- Large window at the front of a machine hood. Through it the operator watches moving press heads, and it keeps hands away from them.
- Datum: the window's middle.
- Opening in the hood's steel wall: 940 x 388 mm, corners R40.
- A flat steel frame, 1020 x 448 mm outside, lies over the pane and presses it against the wall's outer face.
- Four M5 screws pass through frame and pane into nuts in the wall, at (±497, ±212) mm.
- A housing in front of the wall ends 225 mm below the datum; nothing may hang lower.
- It must withstand a push by hand and a temperature swing of 30 K.
- Yearly number: 30.

The pane guards moving parts, so it has to be tough as well as clear. I choose 5 mm polycarbonate, routed from sheet with its holes in the same set-up.

Its outline follows the frame, 1020 x 448 mm. That hides its edges and leaves laps of 40 mm at the sides and 30 mm at top and bottom. The lower edge ends 224 mm below the middle, 1 mm above the housing.

Heat decides the holes. Polycarbonate grows about 0.053 mm more than steel per metre and kelvin. At a screw, 540 mm from the middle along the diagonal, 30 K makes 0.86 mm. The holes are 7 mm for M5 screws, which leaves 1 mm all round, so the pane can move under its frame without loading the holes.

The outer corners are R3.

CAD program (CadQuery, mm):

```python
"""Front pane. y is the height above the floor: the window's middle, the brief's datum, lies at x = 0, y = 1520. The face at z = 0 lies on the wall."""

import cadquery as cq


def pm(value, about=0):
    """Two values, either side of about."""
    return about - value, about + value


def grid(us, vs):
    return [(u, v) for u in us for v in vs]


WINDOW_FRAME, WINDOW_FRAME_Z = pm(510), (1296, 1744)
WINDOW_SCREWS = grid(pm(497), (1308, 1732))
PANE_T = 5

pane = (
    cq.Workplane("XY")
    .center(sum(WINDOW_FRAME) / 2, sum(WINDOW_FRAME_Z) / 2)
    .rect(WINDOW_FRAME[1] - WINDOW_FRAME[0], WINDOW_FRAME_Z[1] - WINDOW_FRAME_Z[0])
    .extrude(PANE_T)
    .edges("|Z")
    .fillet(3)
)
screw_holes = cq.Workplane("XY").pushPoints(WINDOW_SCREWS).circle(7 / 2).extrude(PANE_T)

result = pane.cut(screw_holes)
```
